The left elevator of a survey drone is driven from its root, with no rod or horn. From the tailplane's root it fills 255 mm of the trailing edge, and from the hinge line it reaches 51 mm back. It continues the tailplane's symmetrical section, 13 mm thick at the hinge line and 3 mm at the edge. Three pin hinges, leaves 4 mm wide, 13 mm long and 3 mm thick, stand 38, 133 and 228 mm from the root. A plastic drive arm sits on the root end; its two tabs, 1.6 mm thick and 5.6 mm apart, reach 10 mm into the elevator's span, from 10 to 28 mm behind the hinge line. They bring in up to 0.37 N m. The travel is 25° each way. 600 a year.

All the torque enters at one end, so the root decides the shape. Two shallow recesses, above and below, leave a foam tongue 5.6 mm thick between the arm's tabs. At full torque the tabs press with 0.37 / 0.019 = 19 N on 18 × 10 mm of foam, about 0.11 MPa. The recesses have 0.3 mm of room at their ends for glue.

The body is solid bead foam, and its mould parts on the chord plane. At 13 mm thick there is nothing worth coring out.

It is 253 mm long and stops 2 mm short of the fixed tip. The front face starts 0.7 mm behind the hinge line and slopes back at 27° above and below, 2° more than the travel. The hinge slots open downward, so the hinges are glued in from below.

CAD program (CadQuery, mm):

```python
"""Elevator left.

It lies where it sits on the aircraft: x runs to the right, y forward, z up. Its root is at x = -62, the hinge line at y = -1007 and z = 107.
It is built as the right elevator and mirrored at the end.
"""

import math
import cadquery as cq

TAIL_END = -1058
EDGE = 3
GAP = 0.7  # each side of a hinge line
TAIL_Z = 107
TAILPLANE_X = 62
TAIL_FOIL = [(0, 0), (0.004, 0.18), (0.015, 0.34), (0.04, 0.54), (0.08, 0.71), (0.14, 0.87), (0.21, 0.96), (0.3, 1), (0.4, 0.97), (0.52, 0.87), (0.64, 0.71),
             (0.76, 0.51), (0.88, 0.27), (1, 0)]  # share of the chord, share of the half thickness
TAILPLANE = [(TAILPLANE_X, -841, TAIL_END, 22), (150, -852, TAIL_END, 21), (240, -864, TAIL_END, 20), (310, -873, TAIL_END, 19), (345, -878, TAIL_END, 18),
             (362, -883, TAIL_END, 16), (372, -896, TAIL_END, 12), (377, -922, TAIL_END, 7), (378, -950, TAIL_END, 4)]
TAIL_THROW = 25
ELEVATOR_Y = -1007
ELEVATOR_END = 317
ELEVATOR_HINGES = (100, 195, 290)
PIN_HINGE = (4, 13, 3)  # width, length of a leaf, thickness
SIDES = (1, -1)


def lofted(rows, section):
    """A smooth solid through a table's rows. More rows are put between them on curves that never overshoot."""
    parts = math.ceil(18 / (len(rows) - 1))
    steps = [math.hypot(b[0] - a[0], max(abs(v - u) for u, v in zip(a[1:], b[1:])) / 2) for a, b in zip(rows, rows[1:])]
    rates = [[(v - u) / h for u, v in zip(a, b)] for a, b, h in zip(rows, rows[1:], steps)]
    slopes = [rates[0], *([2 * p * q / (p + q) if p * q > 0 else 0 for p, q in zip(a, b)] for a, b in zip(rates, rates[1:])), rates[-1]]
    fine = [[(1 + 2 * t) * (1 - t) ** 2 * a + t * (1 - t) ** 2 * h * p + t * t * (3 - 2 * t) * b + t * t * (t - 1) * h * q
             for a, b, p, q in zip(rows[k], rows[k + 1], slopes[k], slopes[k + 1])] for k, h in enumerate(steps) for t in (i / parts for i in range(parts))]
    return cq.Solid.makeLoft([section(row) for row in (*fine, rows[-1])])


def tail_points(lead, trail, thick, centre=0):
    half = [(lead + (trail - lead) * f, (thick - EDGE * 0.3) / 2 * t + EDGE * f / 2) for f, t in TAIL_FOIL]
    return [(y, centre - h) for y, h in half[::-1]] + [(y, centre + h) for y, h in half[1:]]


def foil(points, x):
    """An aerofoil as one curve round the nose and a straight trailing edge."""
    run = [f + 0.12 * math.sqrt(f) for f, _ in TAIL_FOIL]
    spots = [cq.Vector(x, y, z) for y, z in points]
    return cq.Wire.assembleEdges([cq.Edge.makeSpline(spots, parameters=[-t for t in run[::-1]] + run[1:]), cq.Edge.makeLine(spots[-1], spots[0])])


def slope(degrees):
    return math.tan(math.radians(degrees))


def hinge_slots():
    """Slots for pin hinges, open downward."""
    width, leaf, thick = PIN_HINGE
    return (
        cq.Workplane("XY", origin=(0, ELEVATOR_Y, TAIL_Z + thick / 2 - 30))
        .pushPoints([(x, 0) for x in ELEVATOR_HINGES])
        .box(width, 2 * leaf + 1, 30, centered=(True, True, False))
    )


def bevel(hinge, up, down, reach=30):
    """What a control surface fills behind its hinge line (y, z), with room for its throw."""
    y, z = hinge[0] - GAP, hinge[1]
    return [(y, z), (y - reach * slope(up + 2), z + reach), (y - 120, z + reach), (y - 120, z - reach), (y - reach * slope(down + 2), z - reach)]


def tailplane_skin():
    return cq.Workplane(obj=lofted(TAILPLANE, lambda row: foil(tail_points(*row[1:], TAIL_Z), row[0])))


FORK = (10, 10, 28, 2.8, 1.6)  # the drive arm's tabs: length, from and to behind the hinge, half gap, thickness


def make_elevator_right():
    length, start, end, gap, _ = FORK
    behind_hinge = (
        cq.Workplane("YZ")
        .polyline(bevel((ELEVATOR_Y, TAIL_Z), TAIL_THROW, TAIL_THROW))
        .close()
        .extrude(ELEVATOR_END - 2)
    )
    part = tailplane_skin().intersect(behind_hinge).cut(hinge_slots())
    for way in SIDES:
        pocket = cq.Workplane("XY", origin=(0, ELEVATOR_Y - end - 0.3, TAIL_Z + way * (gap + 20) / 2)).box(
            TAILPLANE_X + length + 0.3, end - start + 0.6, 20 - gap, centered=(False, False, True)
        )
        part = part.cut(pocket)
    return part


result = make_elevator_right().mirror("YZ")
```
